- Drives the revolving door of a hotel robot, quietly and without grease near guests' goods.
- Datum: the shoulder of the motor shaft, z up along the shaft, mm.
- Shaft: 8 diameter with a flat 3 from the axis, 17.2 long, with a groove at z 15 for a retaining ring 12 across.
- Mate: an internal gear segment in PA6, module 2, 20°, 180 teeth to the full circle, its axis 160 away. Its teeth stand from z 10 to z 18, where a web closes them. Its gaps are cut 0.25 wide; 0.5 of backlash is wanted in all.
- Screw heads stand up to z 0.2, from 14.6 off the axis outward.
- Load: a clutch slips at 1 N·m. Speed 60 rpm, 2.5 turns for each door movement.
- 3,000 a year.

The centre distance fixes the teeth: (180 − 20) × 2 / 2 = 160 mm, so there are 20. I mould the pinion in acetal, which runs dry and quietly on nylon.

At the clutch's 1 N·m the tooth force is 1 / 0.020 = 50 N. At the tooth's tip it is 1 / 0.022 = 45 N, 4.5 mm above a root that is 3.05 mm thick. On 7 mm of shared face width that gives 6 × 45 × 4.5 / (7 × 3.05²), about 19 MPa, under a third of acetal's yield strength of some 65 MPa. Sharp root corners would multiply that stress. A radius of 0.5 mm, 0.16 of the root's thickness, holds the factor to about 1.6: the peak is some 30 MPa, under half the yield strength. The radius ends below the reach of the rack's teeth. The teeth are 0.25 mm thin at the pitch circle, which completes the 0.5 mm of backlash.

A neck 9 mm long and about 14.5 mm thick lifts the 8 mm wide teeth over the screw heads and leaves 1 mm under the rack's web. It also lengthens the D-shaped bore that takes the torque.

The top is cored out to a 3 mm web and a rim of about 2.4 mm under the teeth, so the walls shrink evenly and the teeth stay true. The retaining ring lies in this hollow, its underside at z = 15. A hub that reached up to it would have no end play, and a moulding 0.1 mm too long would keep the ring out of its groove, so the hub's face lies at z = 14.8.

The part in CadQuery (millimetres):

```python
"""Pinion. Its origin lies on the axis at the lower face of the teeth, 9 above the shoulder of the motor shaft."""

import math
import cadquery as cq

WALL = 3
MODULE = 2
PINION_TEETH = 20
BACKLASH = 0.5
TOOTH_FILLET = 0.5  # at the roots; it ends below the reach of the rack's teeth
FACE = 8
PINION_R = MODULE * PINION_TEETH / 2
PINION_HUB = 6  # height of the retaining ring's underside
PINION_PLAY = 0.2  # end play under the ring
PINION_NECK = 9
MOTOR_SHAFT_D = 8
MOTOR_FLAT = 3


def lathed(*outline):
    """A solid of revolution about z through (r, z) corners."""
    return cq.Workplane("XZ").polyline(outline).close().revolve(360, (0, 0), (0, 1))


def tooth(teeth, r0, r1, play):
    """One 20 degree involute tooth along +x between two radii, `play` thicker on the pitch circle."""
    pitch_r = MODULE * teeth / 2
    base_r = pitch_r * math.cos(math.radians(20))
    roll = lambda r: math.sqrt(max((r / base_r) ** 2 - 1, 0))
    half = lambda r: (math.pi * MODULE / 2 + play) / (2 * pitch_r) + roll(pitch_r) - math.atan(roll(pitch_r)) - roll(r) + math.atan(roll(r))
    start = max(r0 + 0.1, base_r)
    upper = [(r * math.cos(half(r)), r * math.sin(half(r))) for r in [r0] + [start + (r1 - start) * k / 4 for k in range(5)]]
    lower = [(x, -y) for x, y in upper]
    return (
        cq.Workplane("XY")
        .moveTo(*lower[0])
        .lineTo(*lower[1])
        .spline(lower[2:], includeCurrent=True)
        .lineTo(*upper[-1])
        .spline(upper[-2:0:-1], includeCurrent=True)
        .lineTo(*upper[0])
        .close()
    )


def shaft_section(play=0):
    r = (MOTOR_SHAFT_D - play) / 2
    flat = MOTOR_FLAT - play / 2
    y = math.sqrt(r**2 - flat**2)
    return cq.Workplane("XY").moveTo(flat, -y).lineTo(flat, y).threePointArc((-r, 0), (flat, -y)).close().val()


root = PINION_R - 1.25 * MODULE
one_tooth = tooth(PINION_TEETH, root - 0.5, PINION_R + MODULE, -BACKLASH / 2).extrude(FACE).val()
teeth = cq.Workplane("XY").polarArray(0, 0, 360, PINION_TEETH).eachpoint(lambda loc: one_tooth.moved(loc))
gear = (
    cq.Workplane("XY")
    .circle(root)
    .extrude(FACE)
    .union(teeth)
    .edges("|Z")
    .filter(lambda e: math.hypot(e.Center().x, e.Center().y) < root + 0.1)
    .fillet(TOOTH_FILLET)
)

# the bore widens by 0.55 degrees towards both ends
depth = PINION_NECK + 1
flare = depth * math.tan(math.radians(0.55))
bore = cq.Workplane(
    obj=cq.Solid.makeLoft([shaft_section(), shaft_section(-2 * flare).translate(cq.Vector(0, 0, depth))])
)

pinion = (
    gear.union(lathed((0, 0), (0, -PINION_NECK), (7.2, -PINION_NECK), (7.4, 0)))
    .cut(bore)
    .cut(bore.mirror("XY"))
    .cut(lathed((7, WALL), (root - 2.4, WALL), (root - 2.2, FACE), (0, FACE), (0, PINION_HUB - PINION_PLAY), (6.9, PINION_HUB - PINION_PLAY)))  # cored to an even wall
)

result = pinion
```
